Twelve of these join each wheel's nylon band to its aluminium disc, which makes 960 a year. Taking the face where band and disc meet as zero, the band's web reaches 10 mm back with an 8 mm hole, the disc reaches 8 mm forward with a radial slot 8.2 wide and 11 long, and an M5 screw with a washer 12.5 across and 1 thick comes from the front. The nylon must slide along the slot as it swells and must not be clamped, since it would creep, and one piece alone may have to carry the wheel's full 80 N m at 164 mm radius, in wet gravel.

If the screw clamped nylon, its preload would creep away. So it tightens on the insert instead: the shank is 18.4 mm long, which leaves its end 0.4 mm proud of the bare disc. The washer then seats on metal and leaves the disc free to slide behind it. An end only 0.15 mm proud would be too little: paint adds about 0.08 mm to each face of the disc, and the web swells by 0.9%, or 0.09 mm; together they take 0.25 mm, and the nylon would be clamped. Of 0.4 mm, 0.15 mm stays free. Plate may be off by as much, so the shank is turned to the painted disc's measured thickness plus 10.25 mm; the model's 18.4 mm suits a plate of 8 mm. The disc's designer is asked to have its slots masked, since 0.08 mm of paint on each flank would fill their play too. The bare flanks are greased on assembly, as aluminium corrodes against wet stainless steel.

The shank is 8.05 mm, a light press in the band's hole, and runs with 0.15 mm of play in the slot. Alone, an insert takes 80 / 0.164 = 488 N, a mean of 6 MPa on 8 x 10 mm of nylon. But the disc pushes 9 mm from the middle of the web and tips the insert, which adds up to 6 x 488 x 9 / (8 x 10²) = 33 MPa at the web's face, 39 MPa in all. Wet nylon yields at about 40 MPa, so the hole stands a short peak with nothing to spare; under a lasting load its edge would creep until the neighbouring inserts bear too.

A head 12 mm across flats and 2.5 thick stops it behind the web, and can be held with a spanner. That suggests turning from hexagon bar; 303 cuts freely and stands the wet, though salt may pit it. The M5 thread is 10 mm deep and blind, with 1.5 mm of wall round it.

The model, in FreeCAD:

```python
"""Rim insert."""

import math

import FreeCAD as App
import Part
from FreeCAD import Vector

TAP_DRILL = {3: 2.5, 4: 3.3, 5: 4.2, 6: 5, 8: 6.8}
PITCH = {3: 0.5, 4: 0.7, 5: 0.8, 6: 1, 8: 1.25}
DISC_THICK = 8
RIM_HOLE = 8
RIM_TIGHT = 0.05
RIM_PLAY = 0.4  # paint on the disc's faces takes 0.16 and the web's swelling 0.09; turn the shank to the painted disc plus 10.25
RIM_FLATS = 12
RIM_FLANGE = 2.5
BAND_WEB_THICK = 10


def turned(points):
    """The half section to revolve about z."""
    corners = [Vector(0, r, z) for r, z in points]
    return Part.Face(Part.makePolygon(corners + corners[:1]))


def tapped(d, depth):
    """A blind tapped hole down from z = 0, with the drill's point. It goes on at its core diameter."""
    end = depth + 1.5 * PITCH[d] + 0.5
    r = TAP_DRILL[d] / 2
    section = turned([(0, -end - 0.6 * r), (r, -end), (r, -depth), (d / 2, -depth), (d / 2, 0), (0, 0)])
    return section.revolve(Vector(0, 0, 0), Vector(0, 0, 1), 360)


RIM_SEAT = DISC_THICK + RIM_PLAY
RIM_THREAD = 10

start = -BAND_WEB_THICK - RIM_FLANGE
edge = 0.3
flange_r = (RIM_FLATS + 1.8) / 2
shank_r = (RIM_HOLE + RIM_TIGHT) / 2
RIM_INSERT_PROFILE = [
    (0, start),
    (flange_r - edge, start),
    (flange_r, start + edge),
    (flange_r, -BAND_WEB_THICK - edge),
    (flange_r - edge, -BAND_WEB_THICK),
    (shank_r, -BAND_WEB_THICK),
    (shank_r, RIM_SEAT - edge),
    (shank_r - edge, RIM_SEAT),
    (0, RIM_SEAT),
]

piece = turned(RIM_INSERT_PROFILE).revolve(Vector(0, 0, 0), Vector(0, 0, 1), 360)

# hexagon with its corners on x
corner_r = RIM_FLATS / 2 / math.cos(math.radians(30))
corners = [
    Vector(corner_r * math.cos(math.radians(a)), corner_r * math.sin(math.radians(a)), start)
    for a in range(0, 360, 60)
]
hexagon = Part.Face(Part.makePolygon(corners + corners[:1]))
piece = piece.common(hexagon.extrude(Vector(0, 0, 2 * (BAND_WEB_THICK + RIM_FLANGE))))

piece = piece.cut(tapped(5, RIM_THREAD).translated(Vector(0, 0, RIM_SEAT)))

result = piece.removeSplitter()
Part.show(result)
```
